Design the frame that keeps eight coils off a stator's end and carries a small circuit board. Heights count from the stator's end face, x from the axis.

Poles are 4.4 mm wide over their coating, every 45 degrees from x. Coils lie 14.5 to 18.3 mm from the axis and build 3.7 mm high in 0.68 mm wire. The needle passes 1.4 mm gaps midway between poles. The coated slots' outer corners, also midway, are free to locate in; their flat sides are 18.3 mm out.

The cap leaves an octagonal room 19.2 mm from the axis and 5.5 mm high, round a hub of 13.5 mm radius. At +x there is room to x = 19.5 over a 25 mm width, and round the board's two holes, 3.2 mm across, it is 6.5 mm high.

The board is 1 mm thick, rests at 4.4 mm, and has 1.8 mm holes at x = 17.5, y = ±10.4. It must stay put under a 30 N pull along x. Expect 80 °C. We build 500,000 a year.

Live wire bears on this frame and the shape is intricate, so it is injection moulded in flame-retardant PA6 V0.

An outer wall and inner cheeks, 0.8 mm thick and 4.4 mm high, keep the end turns between 14.5 and 18.3 mm. The needle's gaps stay open through the cheeks. Over each pole a saddle 0.7 mm high, with 0.65 mm edges, leads the wire round the stator's corner.

Eight tapered prongs, 1.4 mm across and 2.5 mm long, drop into the slots' outer corners with 0.05 mm of play and set the frame before winding. Short ribs tie them to the wall.

At +x a ledge reaches x = 19.4 and supports the board. Two 1.6 mm pegs pass through its holes and are heat staked to 2.8 mm heads. The pull gives 30 / 4 = 7.5 MPa of shear in them. Hollows below the pegs thin the ledge. Walls have half a degree of draft, and nothing is undercut before staking.

The model, in build123d:

```python
"""Rear insulator. The front insulator's shape with a ledge, whose two pegs are staked over the board."""

import math
from functools import cache
from build123d import *

ROOM_FILLET = 1
BORE = 26
POLES = 8
POLE_W = 4
SHOE_R = 14.3
YOKE_R = 18.5
MOUTH = 1.4
SLOT_COAT = 0.2  # epoxy powder lines the slots and leaves their room to the copper
WALL_H, WALL_T, EDGE_R, DRAFT_PLASTIC = 4.4, 0.8, 0.25, 0.5
COIL_FROM, COIL_TO, EYE_W = SHOE_R + SLOT_COAT, YOKE_R - SLOT_COAT, POLE_W + 2 * SLOT_COAT
SADDLE_H, SADDLE_R = 0.7, 0.65
PRONG_D, PRONG_L, PRONG_PLAY, PRONG_TAPER = 1.4, 2.5, 0.05, 5  # set an insulator in the slots' corners
RIB_L, RIB_W = 2.1, 1.6  # tie the prongs to the wall
PEG_X, PEG_PITCH, PEG_D = 17.5, 20.8, 1.6  # on the yoke, outside the winding needle's way
LEDGE_FROM, LEDGE_TO, LEDGE_W, LEDGE_R = 16, 19.4, 23.6, 1.6  # carries the board
CORE_D, CORE_L = 1.4, 3.4  # hollows under the pegs
STAKE_D, STAKE_H = 2.8, 0.8  # the pegs' heat-staked heads
BOARD_T = 1
ON_BASE = (Align.CENTER, Align.CENTER, Align.MIN)


def peg_places():
    return Locations((PEG_X, -PEG_PITCH / 2), (PEG_X, PEG_PITCH / 2))


def octagon(outer, inner=0):
    """An octagon or octagonal ring, by the distances of its sides from the axis."""
    with BuildSketch() as ring:
        RegularPolygon(outer, POLES, major_radius=False, rotation=180 / POLES)
        if inner:
            RegularPolygon(inner, POLES, major_radius=False, rotation=180 / POLES, mode=Mode.SUBTRACT)
    return ring.sketch


def mouths():
    """The gaps between the pole shoes, through which the winding needle passes."""
    with BuildSketch() as gaps:
        with PolarLocations(SHOE_R, POLES, 180 / POLES):
            Rectangle(YOKE_R - BORE / 2, MOUTH)
    return gaps.sketch


def prong_places():
    return PolarLocations((COIL_TO - PRONG_PLAY - PRONG_D / 2) / math.cos(math.pi / POLES), POLES, 180 / POLES)


@cache
def make_front_insulator():
    """Lies on the stack's end at z = 0; its prongs reach down into the slots."""
    with BuildPart() as saddle:  # leads the wire round the end of a pole
        with BuildSketch(Plane.YZ):
            RectangleRounded(EYE_W, 2 * SADDLE_H, SADDLE_R)
        extrude(amount=COIL_TO - COIL_FROM + WALL_T)
        split(bisect_by=Plane.XY)
    with BuildPart() as insulator:
        with BuildSketch() as flanges:  # the wall and the cheeks that keep the end turns
            add([octagon(COIL_TO + WALL_T, COIL_TO), octagon(COIL_FROM, COIL_FROM - WALL_T)])
            add(mouths(), mode=Mode.SUBTRACT)
            fillet([v for v in flanges.vertices() if math.hypot(v.X, v.Y) > YOKE_R], ROOM_FILLET)
            fillet([v for v in flanges.vertices() if math.hypot(v.X, v.Y) < YOKE_R], EDGE_R)
        extrude(amount=WALL_H, taper=DRAFT_PLASTIC)
        with BuildSketch(), prong_places(), Locations(((RIB_L - RIB_W) / 2, 0)):
            SlotOverall(RIB_L, RIB_W)
        extrude(amount=WALL_H, taper=DRAFT_PLASTIC)
        with BuildSketch(Plane.XY.reverse()), prong_places():
            Circle(PRONG_D / 2)
        extrude(amount=PRONG_L, taper=PRONG_TAPER)
        with PolarLocations(COIL_FROM - WALL_T / 2, POLES):
            add(saddle.part)
    return insulator.part


head_d = STAKE_D

with BuildPart() as insulator:
    add(make_front_insulator())
    with BuildSketch():
        with Locations(((LEDGE_FROM + LEDGE_TO) / 2, 0)):
            RectangleRounded(LEDGE_TO - LEDGE_FROM, LEDGE_W, LEDGE_R)
        add(octagon(COIL_TO + WALL_T / 2), mode=Mode.SUBTRACT)
    extrude(amount=WALL_H, taper=DRAFT_PLASTIC)
    with BuildSketch(), peg_places():
        Circle(CORE_D / 2)
    extrude(amount=CORE_L, taper=DRAFT_PLASTIC, mode=Mode.SUBTRACT)
    with Locations((0, 0, WALL_H)), peg_places():
        Cylinder(PEG_D / 2, BOARD_T, align=ON_BASE)
        with Locations((0, 0, BOARD_T)):
            Cylinder(head_d / 2, STAKE_H * (STAKE_D / head_d) ** 2, align=ON_BASE)

result = insulator.part
```
